Each of an aeroplane's two fins has a rudder. Measure from the hinge axis.

- It turns 25° each way on a fixed 4 mm steel rod that runs its full length.
- The fin ends in a face 10 mm ahead of the axis, about 20 mm thick. Above the rudder, the fin's head runs back to 62 mm behind the axis.
- The gap between the fin's head and foot is 322 mm, and includes a 2 mm lever plate at the lower end of the rudder.
- The lever plate is held by the rod and by one M4 screw 24 mm behind the axis. A stalled servo puts 5 N m on it.
- Air load at cruise is about 9 N.
- The aeroplane has five more control surfaces with the same chord and hinge, 4.5 m in all.
- We need 80 rudders a year.

With 5.1 m of the same section in every aeroplane, one extrusion die pays, and each rudder is then only sawn to length and tapped. 6063-T6 extrudes well in thin walls.

The nose is round about the hinge axis, with a radius of 8.5 mm. The slot to the fin therefore stays at 1.5 mm through the whole travel. From there two flat sides run to an edge 0.8 mm thick at 62 mm. The walls are 1.1 mm, and the last 12 mm are solid.

The die also forms a 4.3 mm bore for the hinge rod, and a screw port 24 mm behind it. The port is tapped M4, 10 mm deep, at one end. At stall the screw and rod share the 5 N m as a couple of about 210 N. A length of 318 mm leaves 1 mm at each end.

The part in CadQuery (millimetres):

```python
"""Rudder, laid down: x runs up the hinge axis from the rudder's lower end, y points aft."""

import math
import cadquery as cq

PITCH = {3: 0.5, 4: 0.7, 5: 0.8, 6: 1.0, 8: 1.25}  # ISO 261 coarse
SURFACE_CHORD, SURFACE_NOSE, SURFACE_EDGE, SURFACE_WALL, SURFACE_PORT, SURFACE_VOID = 62, 8.5, 0.8, 1.1, 24, 50
HINGE_ROD = 4
RUDDER_LENGTH = 318


def polar(radius, angle):
    return radius * math.cos(math.radians(angle)), radius * math.sin(math.radians(angle))


PORT = 4 - PITCH[4]
HINGE_BORE = HINGE_ROD + 0.3
SURFACE_TAP = (4, 10.5)  # diameter, depth
SURFACE_SLOPE = math.degrees(math.asin(SURFACE_NOSE / math.hypot(SURFACE_CHORD, SURFACE_EDGE / 2)) - math.atan2(SURFACE_EDGE / 2, SURFACE_CHORD))


def surface_outline(inset):
    r, angle = SURFACE_NOSE - inset, SURFACE_SLOPE
    end = SURFACE_VOID if inset else SURFACE_CHORD
    touch = polar(r, 90 - angle)
    half = touch[1] - (end - touch[0]) * math.tan(math.radians(angle))
    return (
        cq.Workplane("YZ")
        .moveTo(*touch)
        .threePointArc((-r, 0), (touch[0], -touch[1]))
        .lineTo(end, -half)
        .lineTo(end, half)
        .close()
    )


length = RUDDER_LENGTH
tap_d, tap_depth = SURFACE_TAP

skin = surface_outline(0).extrude(length).cut(surface_outline(SURFACE_WALL).extrude(length))
hinge_tube = cq.Workplane("YZ").circle(HINGE_BORE / 2 + SURFACE_WALL).extrude(length)
web = cq.Workplane("YZ").rect(SURFACE_WALL, 2 * SURFACE_NOSE - SURFACE_WALL).extrude(length)
port_block = cq.Workplane("YZ").center(SURFACE_PORT, 0).rect(PORT + 3.2, 9.8).extrude(length)

hinge_bore = cq.Workplane("YZ").circle(HINGE_BORE / 2).extrude(length)
port = cq.Workplane("YZ").center(SURFACE_PORT, 0).circle(PORT / 2).extrude(length)
tap = cq.Workplane("YZ").center(SURFACE_PORT, 0).circle(tap_d / 2).extrude(tap_depth)

result = (
    skin
    .union(hinge_tube)
    .union(web)
    .union(port_block)
    .cut(hinge_bore)
    .cut(port)
    .cut(tap)
)
```
